A plastic housing covers a belt drive. It needs four firm points to be screwed to, standing up from a 3 mm steel base plate. The inside of the housing's face is 81.5 mm above the plate. The face is 3.5 mm thick with 6.6 mm holes, and is held by M6 x 16 screws over 1.6 mm washers. Around each point a radius of 15 mm is free. Someone may lean on the housing: allow 200 N sideways at the top of one point. The housing comes off for belt changes, so the threads must last. Dust and some damp get in. That makes 1,200 a year.

At 1,200 a year this should be a plain bar job: 14 mm S235, turned, cut to 81.5 mm and tapped at one end. The other end stands square on the base plate and is welded round, so nothing has to be held from behind when the housing goes on.

The diameter comes from the sideways push. At the foot, 200 N x 81.5 mm is 16.3 Nm, and a 14 mm bar sees 61 MPa from it.

Of the 16 mm screw, 5.1 mm goes through washer and housing and 10.9 mm enters the pillar. The M6 thread is 14 mm deep, with a further 4 mm of drilled hole for the tap's lead, so the screw never bottoms. The face lies flat on the pillar's end, and tightening doesn't bow the plastic.

The part in CadQuery (millimetres):

```python
"""Pillar."""

import cadquery as cq

CASE = (85, 236, -285, 150)
HOUSING_T = 3.5
PILLAR_L = CASE[0] - HOUSING_T
EDGE = 0.5

# half section (radius, z), outside upward and inside downward; square edges are chamfered
outline = [
    (0, 0),
    (7 - EDGE, 0),
    (7, EDGE),
    (7, PILLAR_L - EDGE),
    (7 - EDGE, PILLAR_L),
    (3 + EDGE, PILLAR_L),
    (3, PILLAR_L - EDGE),
    (3, PILLAR_L - 14),
    (2.5, PILLAR_L - 14 - EDGE),
    (2.5, PILLAR_L - 18),
    (0, PILLAR_L - 19.5),
]

result = cq.Workplane("XZ").polyline(outline).close().revolve(360, (0, 0, 0), (0, 1, 0))
```
